Three 4 mm balls run in the grooves of a fixed 9.9 mm shaft and have to turn the piston around it; one part must hold them and pass on the twist. Measured from the balls' plane, the piston's round pocket, 20 mm across, reaches from 7.5 mm below to 7 mm above. The balls' centres lie 5.6 mm from the axis at 0, 120 and 240 degrees, and behind each a 3.9 mm round block slides radially out to the pocket's wall. M5 set screws with 90 degree cone points, 1.25 mm at the tip, come through that wall in the same plane at 60, 180 and 300 degrees. Each ball pushes on the side of its hole with up to 440 N: 350 N around the axis, 5.9 N m in all, and 270 N along it. It works in grease, and 3,000 are needed a year.

The balls press and rub on the walls of their holes, so the carrier is 42CrMo4, turned, drilled, hardened, and ground inside and out.

It is a plain sleeve: 19.96 mm outside for a slip fit in the pocket, and 10 mm inside to clear the shaft. Its 14 mm length rests against the pocket's end and stays 0.5 mm inside the mouth.

The ball holes are reamed to 4.02 mm, because their play adds directly to the arm's. A ball's centre lies 0.6 mm outside the sleeve's bore, so the hole holds the ball at its full width. The same hole guides the block behind it.

Between them are three 2 mm holes with 90 degree countersinks, 4 mm across. The screws' cone points tighten into these and lock the sleeve both along and around the axis. Ball holes and screw seats are made in one jig, so their angles agree.

The part in FreeCAD (millimetres):

```python
"""Ball carrier."""

import FreeCAD as App
import Part
from FreeCAD import Vector

EDGE = 0.4
LEAD = 0.5  # chamfer on the sleeve's ends, inside and out
BALLS = 3
BALL_D = 4
BALL_HOLE_D = BALL_D + 0.02
CARRIER_BORE, CARRIER_H = 10, 14
POCKET_D = 20
CARRIER_D = POCKET_D - 0.04  # slip fit
DIMPLE_D, DIMPLE_HOLE_D = 4, 2
BALL_ANGLES = [360 / BALLS * k for k in range(BALLS)]
SET_SCREW_ANGLES = [a + 180 / BALLS for a in BALL_ANGLES]


def ring(inner_d, outer_d, z, width):
    """A plain ring about Z."""
    base = Vector(0, 0, z)
    return Part.makeCylinder(outer_d / 2, width, base).cut(Part.makeCylinder(inner_d / 2, width, base))


def radial(angle, r, z):
    """A place at radius r whose Z points away from the sleeve's axis."""
    turn = App.Placement(Vector(0, 0, 0), App.Rotation(Vector(0, 0, 1), angle))
    return turn * App.Placement(Vector(r, 0, z), App.Rotation(Vector(0, 1, 0), 90))


def countersunk_hole(radius, sink_radius, depth):
    """A hole down from the origin with a 90 degree countersink."""
    down = Vector(0, 0, -1)
    hole = Part.makeCylinder(radius, depth, Vector(0, 0, 0), down)
    sink = Part.makeCone(sink_radius, radius, sink_radius - radius, Vector(0, 0, 0), down)
    return hole.fuse(sink)


carrier = ring(CARRIER_BORE, CARRIER_D, -CARRIER_H / 2, CARRIER_H)
carrier = carrier.makeChamfer(LEAD, [e for e in carrier.Edges if isinstance(e.Curve, Part.Circle)])

# Holes of the balls, and between them the seats of the set screws' points
ball_hole = countersunk_hole(BALL_HOLE_D / 2, BALL_D / 2 + EDGE, CARRIER_D / 3)
for a in BALL_ANGLES:
    carrier = carrier.cut(ball_hole.transformed(radial(a, CARRIER_D / 2, 0).toMatrix()))
dimple = countersunk_hole(DIMPLE_HOLE_D / 2, DIMPLE_D / 2, CARRIER_D / 3)
for a in SET_SCREW_ANGLES:
    carrier = carrier.cut(dimple.transformed(radial(a, CARRIER_D / 2, 0).toMatrix()))

result = carrier
Part.show(result)
```
